- The load floor of a driverless tug. A thin rubber mat is glued on top, so the top must be flat.
- Datum: middle of the deck's front face, at the height of the rails' tops; y runs to the rear.
- It lies on side rails (x from 310 to 340 on each side) and on cross rails at y 195 to 225, 593 to 623 and 910 to 940.
- Posts and their brackets fill y 0 to 30; another post starts at y 940. Stay inside x = 340 on each side.
- Four brackets, level with the rails, have 6.6 mm holes at x = 270 each side, y 45 and 895. They are 4 mm thick and reached from below.
- Load: 1200 N from a crate; take it as spread over the largest field between rails, 368 x 620 mm.
- It comes off for service, by one person.
- 100 a year.

The largest field sets the thickness. Taken as a strip over 368 mm, 1200 N spread on it gives 33 MPa and 3.4 mm of sag in 4 mm aluminium. At 2 mm the same sum gives 27 mm of sag, which nobody would accept under a crate.

In aluminium the panel weighs 6.6 kg, so one person lifts it off; steel of that thickness would weigh three times as much.

It is laser cut to 676 x 906 mm, which leaves 2 mm to the posts and to the rails' outer edges, with corners of 6 mm radius. No screw head may stand under the mat, so four 6 mm holes take self-clinching studs that point down through the brackets. Four nuts from below free the panel. The sheet is anodised.

CAD program (CadQuery, mm):

```python
"""Deck panel. The origin is the middle of its underside, 485 mm behind the brief's datum and level with it."""

import cadquery as cq

BAR = 30
HALF = BAR / 2
STUD_D = 6
DECK_W = 680
DECK_L = 940
PANEL_T = 4
PANEL_INSET = 2
PANEL_W, PANEL_L = DECK_W - 2 * PANEL_INSET, DECK_L - BAR - 2 * PANEL_INSET
PANEL_Y = (DECK_L + BAR) / 2
PANEL_STUD_X = 270  # four nuts from below free the panel
PANEL_STUDS = [(x, y - PANEL_Y) for x in (-PANEL_STUD_X, PANEL_STUD_X) for y in (BAR + HALF, DECK_L - BAR - HALF)]

panel = (
    cq.Workplane("XY")
    .box(PANEL_W, PANEL_L, PANEL_T, centered=(True, True, False))
    .edges("|Z")
    .fillet(6)
    .faces(">Z")
    .workplane(origin=(0, 0, 0))
    .pushPoints(PANEL_STUDS)
    .hole(STUD_D)
)

result = panel
```
